Two status lamps on a server's front each need a part that brings the light of a small LED to the surface, so 200,000 are wanted a year. Measured back from the front face, it shows in a 3.2 × 2.4 mm window of a 2 mm thick bezel, passes a 3.4 × 2.6 mm hole in a steel panel whose front is at 20 mm, and faces an LED 1 mm high on a board at 32 mm, all on one axis. Bezel and panel are screwed together round it and must keep it from falling out either way.

A straight bar does this without lens or mirror. Light that enters the flat rear end of clear polycarbonate runs within about 39° of the axis, so it meets the long sides flat enough to be reflected completely.

The bar is 3 mm wide and 2.2 mm high, which leaves 0.1 mm all round in the window and 0.2 mm in the panel's hole. It is 30.6 mm long. The front end is flush with the bezel, and the rear end stops 1.4 mm before the board, 0.4 mm clear of the LED.

Between bezel and panel, from 2 to 20 mm, the bar is 0.8 mm higher above and below. These shoulders cannot pass either opening, so the part is captive without clip or glue.

It is injection moulded in a polished tool. The gate sits on the top shoulder, away from both end faces, where a mark would show or scatter light.

CAD program (FreeCAD, mm):

```python
"""Light pipe. From its window in the bezel to its LED, about the LED's height; its shoulders lie between bezel and panel."""

import FreeCAD as App
import Part
from FreeCAD import Vector

FACE = 20
BEZEL_FACE = 2
PIPE_T = 3
PIPE_H = 2.2
FRONT_BOARD_Y = 32

low = -PIPE_H / 2
high = PIPE_H / 2

tail, under = FRONT_BOARD_Y - 1.4, low - 0.8
outline = [
    (0, low), (BEZEL_FACE, low), (BEZEL_FACE, under), (FACE, under), (FACE, low), (tail, low), (tail, high),
    (FACE, high), (FACE, high + 0.8), (BEZEL_FACE, high + 0.8), (BEZEL_FACE, high), (0, high),
]
points = [Vector(-PIPE_T / 2, y, z) for y, z in outline]
pipe = Part.Face(Part.makePolygon(points + points[:1])).extrude(Vector(PIPE_T, 0, 0))

result = pipe
Part.show(result)
```
